A beginner's quadcopter needs propellers that survive crashes and can be changed at home. This one turns anticlockwise, seen from above. Heights are from the top of its drive spigot, in mm.

- Spigot: hexagon, 3.3 across flats, reaching down to a wider shoulder at −6.7; a 1.4 mm screw enters its top, head 2.7 across and 1.2 high.
- Cap: 8.6 across, sits at +2.6. Two hooks, 2.2 wide and 1 thick, reach down to −3.3, their outer sides 3.7 from the axis, and catch at −2.5; they bend inward by 0.35 to pass.
- Lift: 0.33 N at 5,050 rpm, 0.49 N at 6,100, with up to 6 mN·m.
- Room: the next rotor's axis is 146 away. The aircraft's back rises to −5 under the outer part of the disc.
- 400,000 a year.

Diameter saves power, so the blades reach 67 mm, which leaves 12 mm to an equal neighbour. Polypropylene bends where a stiffer plastic would snap, and a polished mould gives smooth blades.

The blade is about 16 mm wide at a third of its length and about 9 mm at the tip. Its angle falls from 24° at the hub to 14°, because the outer part meets the air faster. It thins outward from 1.3 to 0.85 mm, and swells where it joins the hub. The tips pass about 3 mm above the aircraft's back.

A hexagonal socket takes the torque over 6.6 mm of the spigot, so a stem runs down below the 9.1 mm hub, to 0.1 mm above the shoulder. The screw only clamps a 1 mm web on the spigot's top. Its head lies in a well under the cap. Two slots let the cap's hooks through, with 0.55 mm behind each for it to bend.

Without a mark, nothing would tell this propeller from the clockwise one of the other two rotors. That one fits the same spigot, but here it would push down, and the aircraft would tip over at take-off. So each blade bears an A on its upper face near the hub, 3 mm high and raised by 0.2 mm, where the cap leaves it in sight. The arms' designer is asked for an A of the same size on top of the two arms that take this propeller, clear of the hinge, and for a B on the other two. The clockwise propeller is a mirror image of this one, and a mirrored A still reads A, so its designer is asked to put a B in that place.

The part in CadQuery (millimetres):

```python
"""Propeller CCW. The spigot's top, from which the brief gives its heights, is at z = 42.5 here."""

import math
import cadquery as cq

FINE_DRAFT = math.tan(math.radians(0.6))  # ribs, bosses and bores
CLEAR = 1.6
SPIGOT = 3.3
SPIGOT_TOP = 42.5
PROP_R = 67
BLADE_PLAN = [(0, -2.8, 0), (21, -8.5, 22), (PROP_R, -4.5, 3), (PROP_R, 4.9, 3.4), (21, 8.6, 22), (0, 3, 0)]
BLADE_ROWS = [(3, 42.4, 24, 1.3), (12, 42.2, 21, 1.15), (22, 42, 17, 1.0), (45, 41.8, 15, 0.9), (69, 41.7, 14, 0.85)]  # radius, height, angle, thickness
CAMBER_R = 42
ROOT_BLEND = [(3, 2.9, 2), (4.9, 3.3, 1), (7.2, 3.4, 0.4)]  # where a blade swells into the hub: radius, half chord, half thickness
MARK_X, MARK_RISE = 8.5, 0.2  # the letter on each blade: the radius of its foot, and how far it stands up
HUB_R, HUB_BOTTOM, HUB_TOP, HUB_WEB = 4.55, 40, 45.1, 1
STEM_R, STEM_BOTTOM = 2.8, 35.9
HUB_WELL = 7.2  # under the cap
HOOK_W = 1.1
HOOK_T = 1
HOOK_Y = 3.7
HOOK_TIP = 39.2
HOOK_ROOM = 0.55  # behind a hook, whose tip bends in by 0.35


def prism(points, z0, z1):
    return cq.Workplane("XY", origin=(0, 0, z0)).polyline(points).close().extrude(z1 - z0)


def turned(*profile):
    """An upright round body from the points (radius, z) of its side."""
    points = [(0, profile[0][1]), *profile, (0, profile[-1][1])]
    return cq.Workplane("XZ").polyline(points).close().revolve(360, (0, 0), (0, 1))


def polar(radius, degrees):
    return (radius * math.cos(math.radians(degrees)), radius * math.sin(math.radians(degrees)))


def hexagon(across):
    return [polar(across / math.sqrt(3), 60 * k) for k in range(6)]


def chord(radius, height, angle, spots, lift=lambda t: 0):
    """Points across the blade at one radius, on its cambered middle line or raised by lift(t)."""
    return [
        cq.Vector(radius, t, height + t * math.tan(math.radians(angle)) - (t * t - 36) / (2 * CAMBER_R) + lift(t))
        for t in spots
    ]


def blade():
    """One blade along +x with its leading edge, the higher one, at +y: it turns anticlockwise."""
    spots, sections = (-9.5, -5, 0, 5, 9.5), []
    for radius, height, angle, thick in BLADE_ROWS:
        half = lambda t: thick / 2 * (1 - 0.3 * ((t - 1) / 9.5) ** 2)
        upper = chord(radius, height, angle, spots, half)
        lower = chord(radius, height, angle, spots, lambda t: -half(t))
        back, face = (cq.Edge.makeSpline(points, parameters=spots) for points in (upper, lower))
        sections.append(
            cq.Wire.assembleEdges(
                [back, cq.Edge.makeLine(upper[-1], lower[-1]), face, cq.Edge.makeLine(lower[0], upper[0])]
            )
        )

    plan = prism([(x, y) for x, y, _ in BLADE_PLAN], 30, 50)
    for x, y, radius in BLADE_PLAN:
        if radius:
            plan = plan.edges(cq.selectors.NearestToPointSelector((x, y, 40))).fillet(radius)
    return cq.Workplane(obj=cq.Solid.makeLoft(sections)).intersect(plan)


def root_blend():
    _, height, angle, _ = BLADE_ROWS[0]
    middle = chord(0, height, angle, [0])[0].z - 0.1
    across = cq.Vector(0, *polar(1, angle))
    sections = [
        cq.Wire.makeEllipse(wide, thick, cq.Vector(x, 0, middle), cq.Vector(1, 0, 0), across)
        for x, wide, thick in ROOT_BLEND
    ]
    return cq.Workplane(obj=cq.Solid.makeLoft(sections))


def mark():
    """The letter A on a blade's upper face, its foot toward the hub. It is cut from a raised copy of the blade, and so follows the face."""
    legs = [(3, -0.25), (3, 0.25), (0, 1.5), (0, 1), (2.4, 0), (0, -1), (0, -1.5)]
    bar = [(0.7, -0.85), (1.15, -0.85), (1.15, 0.85), (0.7, 0.85)]
    letter = prism([(MARK_X + x, y) for x, y in legs], 30, 50).union(
        prism([(MARK_X + x, y) for x, y in bar], 30, 50)
    )
    return letter.intersect(blade().translate((0, 0, MARK_RISE)))


def hook_slot():
    """With room inward for a hook to bend by its barb."""
    y0, y1 = HOOK_Y - HOOK_T - HOOK_ROOM, HOOK_Y + 0.02
    z0, z1 = HOOK_TIP - 0.2, HUB_TOP + 0.1
    width, depth = 2 * (HOOK_W + 0.1), y1 - y0
    widening = 2 * FINE_DRAFT * (z1 - z0)
    return (
        cq.Workplane("XY", origin=(0, (y0 + y1) / 2, z0))
        .rect(width, depth)
        .workplane(offset=z1 - z0)
        .rect(width + widening, depth + widening)
        .loft(ruled=True)
    )


def hub_well():
    floor, radius, lead = SPIGOT_TOP + HUB_WEB, (HUB_WELL - 0.1) / 2, 0.1
    wide = radius + FINE_DRAFT * (HUB_TOP - floor)
    return turned((wide + lead + 0.01, HUB_TOP + 0.01), (wide, HUB_TOP - lead), (radius, floor))


def hexagon_socket():
    across = SPIGOT + 0.1
    return (
        cq.Workplane("XY", origin=(0, 0, STEM_BOTTOM - 0.01))
        .polyline(hexagon(across + 2 * 0.25))
        .close()
        .workplane(offset=0.21)
        .polyline(hexagon(across + 2 * 0.04))
        .close()
        .workplane(offset=SPIGOT_TOP - STEM_BOTTOM - 0.2)
        .polyline(hexagon(across - 2 * 0.03))
        .close()
        .loft(ruled=True)
    )


def make_propeller_ccw():
    """Two rotors of each hand, so that their torques cancel. The hexagon carries the torque, and the screw only the thrust."""
    stem = [(STEM_R - 0.05, STEM_BOTTOM), (STEM_R + 0.05, HUB_BOTTOM)]
    barrel = [(HUB_R - 0.05, HUB_BOTTOM + 0.45), (HUB_R, (HUB_BOTTOM + HUB_TOP) / 2), (HUB_R - 0.05, HUB_TOP - 0.25)]
    hub = turned(*stem, (HUB_R - 0.5, HUB_BOTTOM), *barrel, (HUB_R - 0.25, HUB_TOP))
    blades = cq.Workplane("XY").newObject(
        [
            shape.val().rotate(cq.Vector(0, 0, 0), cq.Vector(0, 0, 1), turn)
            for shape in (blade(), root_blend(), mark())
            for turn in (0, 180)
        ]
    )
    slot = hook_slot()
    screw_hole = cq.Workplane("XY", origin=(0, 0, HUB_BOTTOM)).circle(CLEAR / 2).extrude(HUB_TOP - HUB_BOTTOM)
    return (
        hub.union(blades)
        .cut(hexagon_socket())
        .cut(hub_well())
        .cut(slot)
        .cut(slot.mirror("XZ"))
        .cut(screw_hole)
    )


result = make_propeller_ccw()
```
